- The grip of a charging plug consists of two shells, a handle and a cover. This part holds their rear ends together, lets the cable out and anchors a dust cap's strap.
- Distances run back from the seam, where the shells are 47 mm round. Behind it they step in to 42.7 mm, then rise to a barb 44.2 mm across at 2 mm, and end at 4 mm. The barb stands only at the sides; at top and bottom the shells are 41 mm across.
- It must come off again for repair.
- The cable is 14 mm thick and leaves on the axis. The part is threaded on before the cable's ends are fitted.
- The strap ends in a rubber eye: 18.8 mm bore, 26 mm outside, 3.6 mm thick. It must not get lost.
- A 200 N pull may bend the cable sideways over the exit. An 80 kg person may tread on the grip.
- Outdoors, −25 to +40 °C. Yearly need: 20,000.

The cap has to spring over a barb, so it is moulded in unfilled, flame-retardant PA6, which flexes. Since it goes onto the cable first, it can be a closed ring.

Inside its skirt a bead 42.8 mm across hooks 0.7 mm over the barb. Stretched all round, the skirt would have to give 0.7 / 21.4 = 3%. As the barb stands only at the sides, the 1.25 mm skirt can go oval instead. The bead's 45° catch lets the cap strip off the mould's core, and lets it be prised off the shells.

A 19.4 mm neck behind the cap carries the strap's eye, stretched by 0.6 mm. The eye has 4 mm of length to sit in. A 20.8 mm barb then keeps it on, with a ramp on its outer side for fitting.

The cable's hole is 14.6 mm and opens to 16.6 mm at its inner end and 18.8 mm at the exit, which keeps a sideways pull from pressing the jacket on a sharp edge. A straight cone alone fails in this at the exit: it is only 17° off the axis, and ends in a sharp 107° corner, over which a 200 N pull bends the cable. So that corner is rounded to a radius of 1.5 mm; this takes 1.1 mm of the neck's 1.4 mm end face.

The model, in FreeCAD:

```python
"""End cap. z = 0 is the seam and z points forward into the grip, so distances back from the seam are negative."""

import math
import FreeCAD as App
import Part
from FreeCAD import Vector

DRAFT = 0.6
CABLE_D, CABLE_PLAY = 14, 0.6
HANDLE = [(0, -43, 0, 28.2, 21.3, 14.5), (0, -75, 0, 27.6, 20.8, 15), (-0.5, -82, 4, 26.7, 19, 16.5), (-3, -93, 13, 24.6, 17.4, 16.5),
          (-8.5, -106, 27, 22.3, 17.7, 17), (-19, -122.5, 42, 20.8, 19.6, 18.5), (-30.5, -138, 45, 21.3, 20.7, 19.5), (-43, -149.5, 45, 23.5, 23.3, 21.5)]
END_CAP_T, END_CAP_WALL, BELL = 6.5, 2.4, 2.5
BARB_R = 22.1
BEAD = 0.7
BEAD_W = 1.2
NECK_D = 19.4
NECK_LENGTH = 5.6
EXIT_R = 1.5


def slope(length, angle=DRAFT):
    return length * math.tan(math.radians(angle))


def peg(places, d, root, tip, angle=DRAFT):
    """Drafted round bosses, or the pins that form holes: d across at z = root, narrowing to z = tip."""
    length = abs(tip - root)
    return [Part.makeCone(d / 2, d / 2 - slope(length, angle), length, Vector(x, y, root), Vector(0, 0, tip - root)) for x, y in places]


def turned(profile, angle=360):
    """A body of revolution about z from (radius, z) corners."""
    points = [Vector(r, 0, z) for r, z in profile]
    face = Part.Face(Part.makePolygon(points + points[:1]))
    return face.revolve(Vector(0, 0, 0), Vector(0, 0, 1), angle)


radius, neck, floor, back = HANDLE[-1][3], NECK_D / 2, END_CAP_WALL - END_CAP_T, -END_CAP_T - NECK_LENGTH
bore, bead, skirt = (CABLE_D + CABLE_PLAY) / 2, BARB_R - BEAD, BARB_R + 0.15

cap = peg([(0, 0)], 2 * radius, 0, -END_CAP_T, 1)[0]
cap = cap.makeFillet(1.2, [e for e in cap.Edges if e.CenterOfMass.z < -END_CAP_T + 0.1])
# A neck, bell-mouthed at both ends, carries the strap's eye; the skirt's bead holds handle and cover together,
# and its 45 degree catch lets it off the core and be prised off
cap = cap.fuse(turned([(0, -END_CAP_T), (neck, -END_CAP_T), (neck, back + 1.6), (neck + 0.7, back + 1.5), (neck + 0.7, back + 1), (neck, back), (0, back)]))
cap = cap.cut(turned([(0, 0), (skirt, 0), (bead + 0.05, -0.7), (bead, 0.02 - BEAD_W), (skirt, bead - skirt + 0.02 - BEAD_W), (skirt - 0.1, floor),
                      (bore + 1, floor), (bore, floor - BELL), (bore + 0.1, back + 3), (bore + 1, back), (0, back)]))

# The exit's edge is rounded, as a sideways pull bends the cable over it
cap = cap.makeFillet(EXIT_R, [e for e in cap.Edges if e.CenterOfMass.z < back + 0.1 and e.Length < 2 * math.pi * (bore + 1.1)])

result = cap.removeSplitter()
Part.show(result)
```
